The drone's tail comes off for transport. Each of its two carbon booms therefore needs an end that the tail's plastic socket can be clamped on again and again. Design that end piece.

Measure from the boom tube's end face, aft positive. The tube is 22 outside and 20 inside, and stays undrilled. The tail socket starts at 1 mm and bottoms at 46 mm. Its springy mouth has a 22.1 bore for the first 24 mm. An M3 pinch screw crosses it at 11 mm, with its axis 11.7 mm below the boom's axis.

A round connector for the tail servo closes the end: body Ø16.85 × 12, flange Ø19. Its lead comes through the boom.

The tail pushes up or down with 20 N, 90 mm behind the tube's end. It must not slide off if the clamp loosens a little. Rain and dew reach the joint. We need 20 a year.

A socket clamped straight onto a 1 mm carbon wall would crush and wear it, so the clamp gets metal. Everything is round, which makes it a short turning job in 6061. The metal must also be kept off the carbon, because bare aluminium corrodes against carbon in the wet. Glue alone can't ensure that: the spigot has only 0.075 mm a side and nothing centres it, and the shoulder butts on the tube's cut end with no gap. So the stub is anodised all over, about 0.015 mm thick, before it is bonded, and the shoulder is coated with glue as well. The anodising adds less than 0.01 mm a side, so the sizes below are turned as they stand and everything still fits.

A spigot of 19.85 is bonded 30 mm deep in the tube. Behind it the stub has the tube's own 22 diameter for 46 mm, so the socket slides on and meets its floor.

The pinch screw's upper edge lies 10.2 mm from the axis, inside the stub's 11 mm radius. A groove 4 wide and 20 in diameter lets it pass with 0.2 to spare. The screw then also keys the tail lengthwise, even when slack.

The 17 bore takes the connector and lead. At the groove 1.5 mm of wall remains: 20 N × 79 mm on 375 mm³ is about 4 MPa.

CAD program (build123d, mm):

```python
"""Boom stub. Bonded in the boom's end; the tail's socket is clamped on it, and the pinch screw lies in its groove"""

from build123d import *

BOND = 0.15
TUBE_D, TUBE_WALL = 22, 1
TUBE_BORE = TUBE_D - 2 * TUBE_WALL
TUBE_Y = (-410, 1049)
STUB_L, STUB_SPIGOT, STUB_BORE, GROOVE_Y, GROOVE_D, GROOVE_W = 46, 30, 17, 1060, 20, 4
UP = (Align.CENTER, Align.CENTER, Align.MIN)
DOWN = (Align.CENTER, Align.CENTER, Align.MAX)

# Turned sizes. Anodised all over before bonding, and glued on the shoulder too: bare aluminium must not touch the carbon
with BuildPart() as part:
    Cylinder((TUBE_BORE - BOND) / 2, STUB_SPIGOT, align=DOWN)
    chamfer(part.edges().sort_by(Axis.Z)[0], 0.5)
    Cylinder(TUBE_D / 2, STUB_L, align=UP)
    with BuildSketch(Plane.XY.offset(GROOVE_Y - TUBE_Y[1])):
        Circle(TUBE_D)
        Circle(GROOVE_D / 2, mode=Mode.SUBTRACT)
    extrude(amount=GROOVE_W / 2, both=True, mode=Mode.SUBTRACT)
    Hole(STUB_BORE / 2)

result = part.part
```
